To lock a rotary table, something must grip its spindle and hold 5 Nm without pushing it sideways. Datum: spindle axis, and the lever stud's axis z = 0; mm.
- Spindle: ground, 21.98, z −5.5 to 6, may be greasy.
- Stud: M6x1, along x at y −19.5, its tip at x 10. A 10 sleeve round it pushes in +x and ends at x −13. The lever is 45 long; hands give 100 N at most.
- Cover below: face at z −7.7. It takes the holding torque through two M5 screws at x ±7, y 18, which reach 7 above that face. It has play in its seat, and its own screws are tightened last, with the clamp on, which centres the collar on the spindle.
- Room: a 58 chamber, with a wheel turning at z 6.5.

Released, it must let the spindle run free. 300 a year.

A slit collar closes on the spindle from both sides. The stud threads into the far jaw and pulls it, while the sleeve pushes the near one, which has a 6.6 mm clearance hole. The two forces cancel inside the collar.

With 50 N on the lever the stud carries 50 x 45 / (0.2 x 6) = 1.9 kN (torque factor 0.2). The jaws hinge some 17 mm behind the axis, so each presses with 1.9 x 36.5 / 17 = 4.1 kN. At a friction of 0.1 that holds 9.0 Nm, less what closes the jaws; a test must confirm it.

The jaws are 11 mm high and must flex freely. Only a foot behind y 13 touches the cover, and it holds them 2.2 mm clear.

42CrMo4 springs back open after many closings. The collar is milled, with the bore reamed to 22 H7 before the 1.6 mm slit is cut last; cut earlier, it would let the bore move under the reamer.

The part in OpenSCAD (millimetres):

```openscad
// Clamp collar. z counts from the stud's axis; the foot, opposite the slit, holds both jaws clear of the cover.

$fn = 96;

CHAMBER_D = 58;
COVER_SEAT = 5.3;
SEAT_D = 22;
DRUM_FIT = SEAT_D - 0.02;
M5 = 5;
STUD_Y = -19.5;
STUD_Z = 13;
STUD_D = 6;
STUD_CLEAR = 6.6;
COLLAR_D = 36;
COLLAR_H = 11;
COLLAR_W = 26;
COLLAR_FRONT = -25;
COLLAR_BACK = 23;
SLIT = 1.6;
COLLAR_CORNER = 1.5;
COLLAR_BLEND = 4.5;
COLLAR_TOP = STUD_Z + COLLAR_H / 2;
FOOT_Y = 13;
FOOT_SCREWS = [[-7, 18], [7, 18]];
FOOT_DEPTH = 8.5;

foot = COVER_SEAT - STUD_Z;
eps = 0.01;

module collar_outline() {
    offset(r = -COLLAR_BLEND) offset(delta = COLLAR_BLEND) {
        translate([0, (COLLAR_FRONT + COLLAR_BACK) / 2])
            offset(r = COLLAR_CORNER)
                square([COLLAR_W - 2 * COLLAR_CORNER,
                        COLLAR_BACK - COLLAR_FRONT - 2 * COLLAR_CORNER], center = true);
        circle(d = COLLAR_D);
    }
}

module collar() {
    difference() {
        translate([0, 0, foot])
            linear_extrude(COLLAR_TOP - COVER_SEAT)
                collar_outline();

        // clearance under the jaws, leaving the foot
        translate([-CHAMBER_D / 2, FOOT_Y - CHAMBER_D, -COLLAR_H / 2 - COLLAR_H])
            cube([CHAMBER_D, CHAMBER_D, COLLAR_H]);

        // drawn shut on the spindle; released, it springs back to its reamed size
        translate([0, 0, foot - eps])
            cylinder(d = DRUM_FIT, h = COLLAR_TOP - COVER_SEAT + 2 * eps);

        // slit
        translate([-SLIT / 2, -COLLAR_D, -COLLAR_H / 2 - eps])
            cube([SLIT, COLLAR_D, COLLAR_H + 2 * eps]);

        // stud: clearance in the near jaw, M6 thread in the far one, drawn plain at 6
        translate([-COLLAR_W / 2 - eps, STUD_Y, 0])
            rotate([0, 90, 0]) {
                cylinder(d = STUD_D, h = COLLAR_W + 2 * eps);
                cylinder(d = STUD_CLEAR, h = COLLAR_W / 2 + eps);
            }

        // blind screw holes, up from the foot's face
        for (p = FOOT_SCREWS)
            translate([p[0], p[1], foot - eps])
                cylinder(d = M5, h = FOOT_DEPTH + eps);
    }
}

collar();
```
